Two lead-acid blocks, each 56 × 98 mm in plan, 118 mm high and 1.45 kg, stand side by side in an oil-filled box on an ocean instrument. The box's room is 130 × 120 mm with 12 mm corner radii. Something must hold the pair in the middle, near its foot and near its top, while the ship rolls. Oil has to flow past when the box is filled, and air has to rise out. Four pieces a year are enough.

Solid nitrile rubber suits this job: oil doesn't attack it, and it grips without fasteners. Foam would hold air and collapse at depth. A ring cut by water jet from 20 mm sheet needs no mould; a laser would char rubber this thick.

The outside is 131 × 121 mm, 1 mm over the room each way. The opening is 111 × 97 mm, 1 mm under the pair of blocks. That squeezes the 10 mm side walls into 9 mm gaps and the 12 mm end walls into 11 mm, about a tenth, which holds the blocks.

The outer corners are cut off by 12 mm. The box's own corners are rounded to 12 mm, so a gap of nearly 3 mm stays open in each, where oil and air pass. At least 7 mm of rubber remains between that cut and the opening. The same ring serves at both heights.

The model, in FreeCAD:

```python
"""Battery collar. Solid rubber; oil and air pass its cut corners."""

import FreeCAD as App
import Part
from FreeCAD import Vector

BOX_W = 150
BOX_D = 140
BOX_WALL = 10
BATTERY = (56, 98, 118)
COLLAR_T = 20
COLLAR_SQUEEZE = 1
COLLAR_CORNER = 12
BOX_ROOM = (BOX_W - 2 * BOX_WALL, BOX_D - 2 * BOX_WALL)


def centred_box(width, depth, height):
    return Part.makeBox(width, depth, height, Vector(-width / 2, -depth / 2, 0))


def upright_edges(shape):
    return [e for e in shape.Edges if e.BoundBox.ZLength > COLLAR_T / 2]


outline = centred_box(*[side + COLLAR_SQUEEZE for side in BOX_ROOM], COLLAR_T)
outline = outline.makeChamfer(COLLAR_CORNER, upright_edges(outline))

opening = centred_box(2 * BATTERY[0] - COLLAR_SQUEEZE, BATTERY[1] - COLLAR_SQUEEZE, COLLAR_T)
opening = opening.makeFillet(3, upright_edges(opening))

collar = outline.cut(opening)

result = collar
Part.show(result)
```
